Trays of samples dry under vacuum in a heated chamber. Each stands on a shelf that the user pulls out and washes.
- Carries a tray 250 mm square; 5 kg in all.
- Slides in two channel runners on the chamber's side walls. The channels open toward each other, with 15 mm free height, 297 mm between their backs and 280 mm between their lips.
- Chamber depth 300 mm.
- Must not tip when drawn part-way out, nor jam when hot.
- In vacuum, heat arrives only by radiation and through the runners. The tray should warm evenly, up to 200 °C.
- Water and solvent vapour reach every face. No paint or plating; it must wipe clean.
- Two in each oven, so 4,000 a year.

With no air to carry heat, the shelf itself has to spread it under the tray. Aluminium 5052 conducts several times better than stainless, resists the vapour bare, and is light to lift out. I laser-cut 1.5 mm sheet, fold all four edges down and brush it.

The folded edges, 12 mm deep, do the carrying. Across the 280 mm between the lips, 50 N bends them about 0.14 mm. The sheet between them, held along all four sides and evenly loaded, sags more: 0.00406 × 50 × 290² / 22,100 = 0.8 mm in the middle, where 22,100 N·mm is its plate stiffness. That makes about 0.9 mm in all; flat sheet of this thickness without the edges would sag about 2.5 mm. With a second moment of 1,430 mm⁴ the stress is 50 × 280 / 8 × 10.8 / 1,430 = 13 MPa. The same edges fill most of the 15 mm channel, so its upper lip holds the shelf down when it is drawn part-way.

The shelf is 292 mm wide and rests 6 mm on each lip. Pushed fully to one side it still has 3.5 mm on the other. Heated by 180 K it grows 292 × 24e-6 × 180 = 1.3 mm, against 5 mm of play, so it cannot jam.

It is square, so after washing it goes back either way round.

CAD program (OpenSCAD, mm):

```openscad
// Shelf.

$fn = 96;

SHELF_W = 292;  // square, so that the runners carry it either way round
SHELF_H = 12;
SHELF_T = 1.5;

eps = 0.01;

// Upright section from bottom to top, centred on the y axis, with its upper corners rounded.
module rounded(width, bottom, top, r) {
    hull() {
        for (side = [-1, 1])
            translate([side * (width / 2 - r), top - r])
                circle(r);
        translate([-width / 2, bottom])
            square([width, top - r - bottom]);
    }
}

// Section of a channel whose back lies on the x axis and whose legs point down; r is the inside radius.
module channel(width, depth, t, r) {
    difference() {
        rounded(width, -depth, 0, r + t);
        rounded(width - 2 * t, -depth - eps, -t, r);
    }
}

module blank() {
    rotate([90, 0, 90])
        linear_extrude(SHELF_W - 4 * SHELF_T, center = true)
            channel(SHELF_W, SHELF_H, SHELF_T, SHELF_T);
    rotate([90, 0, 0])
        linear_extrude(SHELF_W - 4 * SHELF_T, center = true)
            channel(SHELF_W, SHELF_H, SHELF_T, SHELF_T);
}

blank();
```
